A thruster stands on the vehicle's foam deck, and we need something under the deck to spread its pull. The deck is 40 thick, of foam that crushes at 7 MPa. Two metal sleeves, 18 across and 42 apart, pass through it from the thruster's foot and end flush with the underside, each tapped M6, 13.5 deep.

The thruster pushes or pulls level with up to 230 N, 144 mm above the deck's underside. Outboard, a ridge begins 64 mm from the midpoint between the sleeves. The ground is 22 mm below the underside when the vehicle is parked. It lives in sea water. Forty a year.

The thruster tries to tip its foot with 230 x 144 = 33 N m. A disc of 110 mm can only push on the foam, so one half of it works at a time, at about 2 x 33,100 / (π x 110³ / 32) = 0.51 MPa at the rim, far below crushing, so the foam should not creep and let the foot rock. The disc stays 9 mm clear of the ridge.

I make it from 5052-H32 sheet, 4 thick, laser cut and anodised against the sea. Even if that half took the whole 33 N m, bending along the screw line, less its two holes, would reach 33,100 / ((110 - 2 x 6.6) x 4² / 6) = 128 MPa, which this temper, yielding at about 190 MPa, bears.

Two plain 6.6 holes, 42 apart, take M6 button screws of 16, which reach 12 mm into the sleeves. Being round and symmetrical, the disc fits either way up.

The model, in CadQuery:

```python
"""Backing disc."""

import cadquery as cq

CLEAR = {3: 3.4, 4: 4.5, 5: 5.5, 6: 6.6, 8: 9.0}
PLATE_T = 4
BACKING_D = 110
FOOT_PITCH = 42
SIDES = (-1, 1)

FOOT_HOLES = [(0, side * FOOT_PITCH / 2) for side in SIDES]

result = (
    cq.Workplane("XY")
    .circle(BACKING_D / 2)
    .extrude(PLATE_T)
    .faces(">Z")
    .workplane(origin=(0, 0, PLATE_T))
    .pushPoints(FOOT_HOLES)
    .hole(CLEAR[6])
)
```
